An ornamental plate covers the front end of a show spur's left arm. Positions are (back from the strap hinge, up from the band's lower edge) in mm, unrolled at 42.05 mm radius.

- Band: outer face straight to 28 back, then curved at 41.5 mm radius; its rim is rounded 0.5 mm.
- Band outline: (37, 26.5), (30, 28), (22, 29.5), (14, 27.5), (7, 25.3), (0, 24.5), (-8, 25.5), (-12, 29.5), (-15, 32.5), (-17.6, 33.2), (-19.8, 30.6), (-20.5, 25), (-19.7, 17), (-16, 9), (-9, 2.3), (2, 0), (12, 1.4), (22, 4), (29, 1.7), (36, 0).
- Hinge notch: 16.8 wide, centred on 0, open above 17.5.
- The next plate starts on a line from (23.5, -2) to (44.5, 36); a strip of band must show between.
- Bright yellow ornament on a dark plated ground, repeatable by machine.
- 2,000 a year.

Yellow cuts on a dark ground suggest brass engraved through black plating. I laser cut the plate from 1 mm C260 sheet, press it to the band's curve and solder it over its whole back, with 0.05 mm allowed for the solder.

Its outline runs 0.5 mm inside the band's, so it lies wholly on the flat and ends where the band's rounding begins. The rear edge runs parallel to the next plate and leaves a bare strip nearly 5 mm wide. The notch clears the hinge opening by 0.2 mm at each side and below. Corners are rounded to 0.8 mm and the outer rim to 0.5 mm.

A zigzag border, 2.4 mm wide and 0.2 mm deep, frames sixteen leaf cuts. A 2 mm ball cutter sinks along each leaf to between 0.3 and 0.45 mm. At least 0.55 mm of brass stays underneath, so no cut reaches the solder.

The model, in build123d:

```python
"""Left tip overlay."""

from functools import cache
from math import cos, pi, sin
from build123d import *

HEEL_R = 38  # fits the heel of a ladies' boot
BAND_T = 3.5
SEAT_EDGE_R = 0.5  # on the outer face, whose flat carries the overlays right to their rims
ARM = 28  # straight, from the middle of the hinge to the start of the heel curve
OVERLAY_T = 1
SOLDER = 0.05
SEAT_R = HEEL_R + BAND_T + SOLDER
FACE_R = SEAT_R + OVERLAY_T
FLAT_R = SEAT_R + OVERLAY_T / 2  # band and overlays are unrolled at this radius, as (along, up)
BACK = ARM + FLAT_R * pi / 2
BAND_TOP = [(BACK, 24), (84, 24.6), (76, 26), (66, 29), (56, 30.3), (46, 28), (37, 26.5), (30, 28), (22, 29.5), (14, 27.5), (7, 25.3), (0, 24.5)]
BAND_HORN = [(-8, 25.5), (-12, 29.5), (-15, 32.5), (-17.6, 33.2), (-19.8, 30.6), (-20.5, 25), (-19.7, 17), (-16, 9), (-9, 2.3)]
BAND_FOOT = [(2, 0), (12, 1.4), (22, 4), (29, 1.7), (36, 0), (43, 1.7), (51, 4), (58, 1.8), (66, 0), (76, 2), (86, 5.3), (BACK, 6)]
HINGE_Z = 23.5
WINDOW_W = 16.8
SILL_Z = 17.5
NOTCH_PLAY, CORNER_R, RIM_R = 0.2, 0.8, 0.5  # the rims are polished round on the soldered spur
PANELS = {
    "tip": [(-25, -2), (18, -2), (39, 36), (-25, 36)],
    "middle": [(23.5, -2), (47.5, -2), (75.5, 36), (44.5, 36)],
    "heel": [(53, -2), (82, -2), (82, 36), (81, 36)]}
FACING = {"tip": 1, "middle": 27, "heel": 57}  # degrees round the heel from which each is engraved
BORDER_W, ZIGZAG_H, ZIGZAG_PITCH, ZIGZAG_LINE, ZIGZAG_DEPTH = 3, 1.6, 1.6, 0.8, 0.2
LEAF_GRAVER_D = 2  # leaves end round, where a hand graver leaves them square
LEAF_SINK = (-0.03, 0.35, 1)  # share of its depth at the tail, middle and head of a leaf
LEAVES = {  # tail, head, bow to the left, depth
    "tip": [
        ((-16.8, 27.2), (-12.5, 21.2), -1.1, 0.4), ((-16.8, 21), (-12, 15.4), -0.8, 0.4), ((-14.4, 12.4), (-6.6, 7), -1, 0.35),
        ((-7.8, 13.8), (0.4, 13.2), -1.1, 0.4), ((-5.8, 10.6), (2.8, 10.8), -1.3, 0.45), ((-4.4, 7.8), (7.4, 10), -1.7, 0.45),
        ((-1, 5.8), (10.4, 10.8), -2.7, 0.35), ((1.8, 12.4), (9.6, 12.9), 0.8, 0.3), ((6.2, 4.6), (16, 10.4), -1.4, 0.4),
        ((11.6, 10.4), (19, 12.8), 1.3, 0.35), ((13, 5.8), (20.4, 11.2), -1.6, 0.4), ((12.2, 16.2), (17, 21), -0.8, 0.35),
        ((12, 15.1), (21.6, 22.4), -1.9, 0.45), ((16.4, 15.1), (23.4, 20.6), -1.4, 0.3), ((21.2, 15.8), (27.8, 23), -1.1, 0.4),
        ((12.8, 18.8), (26, 24.6), 2, 0.35)],
    "middle": [
        ((33.4, 9.2), (39.6, 18.6), -0.4, 0.45), ((32, 6.4), (43.4, 19.4), -1.3, 0.35), ((36.5, 9.6), (49.2, 22.4), -1.6, 0.45),
        ((44.5, 14.8), (54.4, 23), -0.9, 0.45), ((49, 16.6), (60.4, 23.4), -0.8, 0.4), ((41.4, 19.4), (58.4, 25.6), 2.2, 0.35),
        ((49, 15.6), (55.4, 15.8), 0.6, 0.35), ((39.5, 11), (50.4, 13.2), 1.1, 0.4), ((33, 6), (49.2, 10.6), 1.8, 0.45),
        ((34, 5.6), (47, 8), 1, 0.3), ((31.6, 3.8), (42.4, 4.9), 0.2, 0.45), ((44, 5.8), (54, 13), -1, 0.25)],
    "heel": [
        ((62.5, 4.8), (74, 19), -0.6, 0.4), ((65.5, 6), (77.4, 17.4), -1.1, 0.4),
        ((66, 4.8), (77.8, 12.4), 0.3, 0.4), ((67, 3.8), (77.8, 7.6), 0.5, 0.35)]}


def beside(curve, at, distance):
    """The point that lies `distance` to the left of a flat curve."""
    return curve.position_at(at) + curve.tangent_at(at).rotate(Axis.Z, 90) * distance


def rolled(point, radius):
    """Where a point of the unrolled band lies on the left arm."""
    along, up, _ = Vector(point)
    turn = max(along - ARM, 0) / FLAT_R
    return Vector(min(along, ARM) + radius * sin(turn), -radius * cos(turn), up)


def prism(flat, radius, facing):
    """A prism, `facing` degrees round the heel, that pierces the left arm where an unrolled face lies on it."""
    view = Plane.XZ.rotated((0, 0, facing))

    def seen(edge):
        steps = 1 if edge.geom_type == GeomType.LINE and edge.length < 4 else int(edge.length) + 2
        spots = [rolled(p, radius).project_to_plane(view) for p in edge.positions([i / steps for i in range(steps + 1)])]
        return Edge.make_spline(spots) if steps > 1 else Edge.make_line(*spots)

    outer, *inner = [Wire([seen(edge) for edge in wire.edges()]) for wire in (flat.outer_wire(), *flat.inner_wires())]
    return Solid.extrude(Face(outer, inner), view.z_dir * 3 * HEEL_R)


def bent(flat, radius, thickness, facing):
    """An unrolled face as a plate that is bent round the left arm."""
    with BuildLine(Plane.XY.offset(-5)) as plan:
        Line((-ARM, -radius), (ARM, -radius))
        CenterArc((ARM, 0), radius, -90, 100)
    wall = Shell.extrude(plan.wire(), (0, 0, 2 * HINGE_Z))
    return Solid.thicken(Shell(wall.intersect(prism(flat, radius, facing)).faces()), -thickness)


def edges_at(part, radius):
    """The edges that run round the heel at this radius."""
    middle = Edge.make_line((-ARM, 0), (ARM, 0))
    return [e for e in part.edges() if all(abs(middle.distance_to((p.X, p.Y)) - radius) < 0.01 for p in e.positions([0, 0.5, 1]))]


def graver_cut(path, diameter):
    """What a ball graver sweeps along an arc that starts in the air."""
    end = Plane(path @ 1, x_dir=path.normal(), z_dir=path % 1)
    with BuildPart() as cut:
        with BuildSketch(end):
            Circle(diameter / 2)
        sweep(path=path.reversed())
        with BuildSketch(end):
            Circle(diameter / 2)
            split(bisect_by=Plane.XZ, keep=Keep.BOTTOM)
        revolve(axis=Axis(end.origin, end.x_dir), revolution_arc=180)
    return cut.part


@cache
def band_edge():
    return Edge.make_spline(BAND_TOP + BAND_HORN + BAND_FOOT, tangents=[(-1, 0), (1, 0)], scale=False)


@cache
def overlay_flat(panel):
    with BuildSketch() as flat:
        with BuildLine():
            rim = Spline([beside(band_edge(), i / 150, SEAT_EDGE_R) for i in range(151)])
            Line(rim @ 1, rim @ 0)
        make_face()
        Polygon(*PANELS[panel], align=None, mode=Mode.INTERSECT)
        with Locations((0, SILL_Z - NOTCH_PLAY)):
            Rectangle(WINDOW_W + 2 * NOTCH_PLAY, HINGE_Z, align=(Align.CENTER, Align.MIN), mode=Mode.SUBTRACT)
        fillet(flat.vertices(), CORNER_R)
    return flat.face()


def zigzag(panel, shift):
    """Corners of the wriggled border, `shift` outward from its inner limit."""
    path = overlay_flat(panel).outer_wire().offset_2d(-BORDER_W)
    count = 2 * round(path.length / ZIGZAG_PITCH)
    outward = -1 if Face(path).is_inside(beside(path, 0.3, 0.1)) else 1
    return [beside(path, i / count, outward * (shift + i % 2 * ZIGZAG_H)) for i in range(count)]


def leaf_path(tail, head, bow, depth):
    """The arc of the ball graver's centre, which sinks from the tail of a leaf to its head."""
    spots = tail, beside(Edge.make_line(tail, head), 0.5, bow), head
    return Edge.make_three_point_arc(*[rolled(p, FACE_R + LEAF_GRAVER_D / 2 - depth * share) for p, share in zip(spots, LEAF_SINK)])


@cache
def make_left_overlay(panel):
    plate = bent(overlay_flat(panel), SEAT_R, OVERLAY_T, FACING[panel])
    ribbon = Face(Wire.make_polygon(zigzag(panel, ZIGZAG_LINE)), [Wire.make_polygon(zigzag(panel, 0))])
    with BuildPart() as border:
        add(prism(ribbon, FACE_R, FACING[panel]))
        with BuildSketch():
            SlotCenterToCenter(2 * ARM, 2 * (FACE_R - ZIGZAG_DEPTH))
        extrude(amount=2 * HINGE_Z, mode=Mode.SUBTRACT)
    with BuildPart() as overlay:
        add(plate)
        fillet([e for e in edges_at(overlay, FACE_R) if e.geom_type != GeomType.LINE], RIM_R)
        for leaf in LEAVES[panel]:
            add(graver_cut(leaf_path(*leaf), LEAF_GRAVER_D), mode=Mode.SUBTRACT)
        add(border.part, mode=Mode.SUBTRACT)
    return overlay.part


result = make_left_overlay('tip')
```
